The chassis of a serving robot has two level steel plates, each 4 mm thick, with 167 mm between their facing sides. Ten identical spacers tie them together and keep them parallel, each standing on the common axis of a 5.5 mm hole in either plate; 15,000 are needed a year. The loaded body above weighs 66 kg. At 2 g that is 1.3 kN, which one spacer should survive alone, and an emergency stop pushes the upper plate sideways with 100 N. Other parts keep 10 mm away from the axis, and the place is dry.

At 15,000 a year the spacer should need as little cutting as possible. I take bright 16 mm bar in 6061, leave its outside as drawn, face it to 167 mm and tap both ends M5.

Strength is no issue: 1,300 N on the 153 mm² of an end face is 8.5 MPa. Sway sets the diameter. With its ends held square, one post resists with 12EI/L³, about 580 N/mm, so ten move 0.02 mm under 100 N. A 10 mm bar would be six and a half times softer. The wide end faces also help to hold the post square to the plates.

Each hole is drilled 18 mm deep and threaded for 15, so a 16 mm screw through a 4 mm plate engages 12 mm and never bottoms. Both ends are alike, so the post cannot go in the wrong way up. The edges have 0.5 mm chamfers.

The part in build123d (millimetres):

```python
"""Post."""

import math
from build123d import *

def tan(angle):
    return math.tan(math.radians(angle))


LEDGE_Z = 208
FLOOR_Z = 33
FLOOR_T = 4
FLOOR_TOP = FLOOR_Z + FLOOR_T
SUPPORT_T = 4
SUPPORT_Z = LEDGE_Z - SUPPORT_T
POST_D = 16


def turned(*corners):
    """A round piece about z from the (radius, z) corners of its section."""
    with BuildPart() as piece:
        with BuildSketch(Plane.XZ):
            Polygon(*corners, align=None)
        revolve(axis=Axis.Z)
    return piece.part


def post_hole(thread):
    """Depth of the full diameter of a post's tapped hole."""
    return 2 * thread + 8


r, length, deep, core = POST_D / 2, SUPPORT_Z - FLOOR_TOP, post_hole(5), 2.1
cone, tap = core / tan(59), deep - 3

result = turned((2.5, 0), (r - 0.5, 0), (r, 0.5), (r, length - 0.5), (r - 0.5, length), (2.5, length), (2.5, length - tap), (core, length - tap), (core, length - deep),
              (0, length - deep - cone), (0, deep + cone), (core, deep), (core, tap), (2.5, tap))
```
